Carries the lock that keeps a cargo hold on its rails under an aircraft. Datum: the servo's shaft axis at the lock pins' level; x aft, y right, z up, in mm.

- Pins: 5 diameter, 10 stroke. One points right at x 9.8, the other left at x -9.8. Each has a 4.8 spring, seated 40 behind the shaft line.
- Crank: 3 thick, underside at z 0.25, sweeping a 14.5 radius through ±27°.
- Servo: mounting lugs at z 16.25; screws at x ±5, y -14 and 34.
- Proximity sensors: 4 diameter, 18 long, over each pin 44 from the shaft line, faces at z 2.9.
- Rails: webs at y ±88; flange undersides at z 3.25 from y ±72 outward, with M3 holes at (±20, ±80).
- Hold's roof: z -5.75.
- Belly skin: z 9.25, with a 36 x 104 window for the servo, to be sealed against rain.
- The rail webs take the pins' side load. Springs push 4 to 8 N.
- 100 a year.

Only 9 mm lies between the hold's roof and the rail flanges, and two long bores, a crank recess, servo towers and sensor seats must share one datum. A single PA12 print puts them all in one piece.

The plate is 8 mm thick, which leaves 1 mm over the hold. It hangs under the rail flanges on four M3 screws into heat-set inserts, so housing, pins and rails stay aligned with each other.

The pin bores are 5.3 mm and stop at the springs' seats. The crank runs in a recess 31 x 20 mm with a 1.5 mm floor. Two towers rise through the belly's window to the servo's lugs.

Round the window the plate thickens by 2.3 mm into a flat roof, 54 x 122 mm. It reaches past the window on every side and gives a foam seal its seat. Bosses 9 mm across hold the sensors at their short distance from the pins.

The part in CadQuery (millimetres):

```python
"""Latch housing."""

import math
import cadquery as cq

PILOT, INSERT_D = 2.3, 4  # for 2.9 tapping screws and M3 heat-set inserts
GLUE = 0.1
HOLD_H = 202
Z_HOLD = 43
Z_ROOF = Z_HOLD + HOLD_H
RAIL_WEB = 88
RAIL_T = 2.5
Z_RAIL = Z_ROOF + 1
RAIL_LIP = 1.5
RAIL_H = 10.5
Z_CHANNEL = Z_RAIL + RAIL_H - RAIL_T
MOUNT_Y = 80
LATCH_W = 50
LATCH_SCREW_X = 20
LATCH_ROOF = (54, 122, 2.3)
PIN_HOLE = 5.3
PIN_TAIL = -6
CRANK_R = 11
CRANK_ANGLE = 27
CRANK_END_D = 7
PIN_X = CRANK_R * math.cos(math.radians(CRANK_ANGLE))
Z_PIN = (Z_RAIL + RAIL_LIP + Z_CHANNEL) / 2
SPRING_FITTED = 34
SERVO_SIZE = (20, 40, 36)
SERVO_OFFSET = 10
SERVO_HOLES = (10, 48)
Z_SERVO_LUG = 267
SENSOR_D = 4
SENSOR_L = 18
SENSOR_Y = 44
SENSOR_BOSS = (9, 14)
UP = (True, True, False)


def both(points):
    return [(x, side * y) for x, y in points for side in (-1, 1)]


def corners(length, width, x=0):
    return [(x + i * length / 2, j * width / 2) for i in (-1, 1) for j in (-1, 1)]


def rounded_block(length, width, radius, z, height, points=((0, 0),)):
    return (
        cq.Workplane("XY", origin=(0, 0, z))
        .pushPoints(points)
        .box(length, width, height, centered=UP)
        .edges("|Z")
        .fillet(radius)
    )


SERVO_SCREWS = [(x, y + SERVO_OFFSET) for x, y in corners(*SERVO_HOLES)]
LATCH_SCREWS = corners(2 * LATCH_SCREW_X, 2 * MOUNT_Y)

bottom, top = Z_RAIL - Z_PIN, Z_CHANNEL - Z_PIN
lug = Z_SERVO_LUG - Z_PIN

housing = (
    cq.Workplane("XY", origin=(0, 0, bottom))
    .box(2 * PIN_X + 12, 2 * RAIL_WEB - 0.4, top - bottom, centered=UP)
    .union(rounded_block(LATCH_W, 2 * (RAIL_WEB - MOUNT_Y), 3, bottom, top - bottom, both([(0, MOUNT_Y - 0.2)])))
    .cut(rounded_block(8, 26, 3, bottom, top - bottom, both([(0, 58)])))
    .union(rounded_block(LATCH_ROOF[0], 78, 5, bottom, top - bottom))
)

# the roof, on which the gasket lies
housing = housing.union(rounded_block(*LATCH_ROOF[:2], 5, top, LATCH_ROOF[2]))

# towers for the servo
towers = (
    cq.Workplane("XY")
    .pushPoints([(0, SERVO_OFFSET + i * (SERVO_HOLES[1] / 2 + 0.3)) for i in (-1, 1)])
    .box(SERVO_SIZE[0] - 2, 8, lug, centered=UP)
)
servo_holes = cq.Workplane("XY", origin=(0, 0, lug)).pushPoints(SERVO_SCREWS).circle(PILOT / 2).extrude(-9)
housing = housing.union(towers).cut(servo_holes)

# room for the crank
housing = housing.cut(rounded_block(2 * CRANK_R + CRANK_END_D + 2, SERVO_SIZE[0], 3, bottom + 1.5, 20))

pin_hole = (
    cq.Workplane("XZ", origin=(PIN_X, PIN_TAIL - SPRING_FITTED, 0))
    .circle(PIN_HOLE / 2)
    .extrude(-2 * RAIL_WEB)
)
housing = housing.cut(pin_hole).cut(pin_hole.rotate((0, 0, 0), (0, 0, 1), 180))

sensors = [(PIN_X, SENSOR_Y), (-PIN_X, -SENSOR_Y)]
bosses = (
    cq.Workplane("XY", origin=(0, 0, top))
    .pushPoints(sensors)
    .circle(SENSOR_BOSS[0] / 2)
    .extrude(SENSOR_BOSS[1] - top)
)
sensor_holes = (
    cq.Workplane("XY", origin=(0, 0, 1))
    .pushPoints(sensors)
    .circle(SENSOR_D / 2 + GLUE)
    .extrude(top - 1 + SENSOR_L)
)
housing = housing.union(bosses).cut(sensor_holes)

inserts = cq.Workplane("XY", origin=(0, 0, bottom)).pushPoints(LATCH_SCREWS).circle(INSERT_D / 2).extrude(RAIL_H)
housing = housing.cut(inserts)

result = housing
```
